Beside the open cartons runs one of two long members of a frame that moves up and down 150 mm. This one also shelters a 16 mm shaft along its axis, which keeps the frame's ends level. Measured from the middle, welded bearing plates close its ends with their inner faces at ±951 mm. Seven stainless cross plates stand on top of it, at 0, ±320, ±640 and ±915 mm, each with a foot 30 mm wide. The frame is held up through the outermost two. The frame weighs about 29 kg, shared by the two members. Overhead, towers pass 56 mm above the shaft's axis; to one side, carton walls are 60 mm away. The hall is damp. We build 30 a year.

A closed tube does both jobs: it is the beam, and it covers the turning shaft. Square section gives the cross plates a flat top to stand on. Stainless 304 suits the damp and welds to the stainless plates around it.

The tube is 40 × 40 mm with 2 mm walls. Its 36 mm inside leaves 10 mm round the shaft. Outside, it stays 36 mm below the towers and 40 mm from the cartons.

Half the frame's weight, about 142 N spread between supports 1,830 mm apart, bends it about 0.8 mm, before any help from the cross plates. It is sawn square to 1,902 mm so that the bearing plates seat on its ends. It needs no holes.

The part in build123d (millimetres):

```python
"""Sync tube."""

from functools import cache
from build123d import *

ARM_Y = 975
GUIDE_TUBE = 40
GUIDE_END_T = 12
SHOE = (20, 24, 40)
GUIDE_TUBE_END = ARM_Y - SHOE[1] / 2 - GUIDE_END_T


def tube(plane, w, h, wall, length):
    """A length of hollow section about the plane."""
    with BuildSketch(plane) as section:
        RectangleRounded(w, h, 2 * wall)
        RectangleRounded(w - 2 * wall, h - 2 * wall, wall, mode=Mode.SUBTRACT)
    extrude(section.sketch, length / 2, both=True)


@cache
def make_guide_tube(half):
    with BuildPart() as side:
        tube(Plane.XZ, GUIDE_TUBE, GUIDE_TUBE, 2, 2 * half)
    return side.part


result = make_guide_tube(GUIDE_TUBE_END)
```
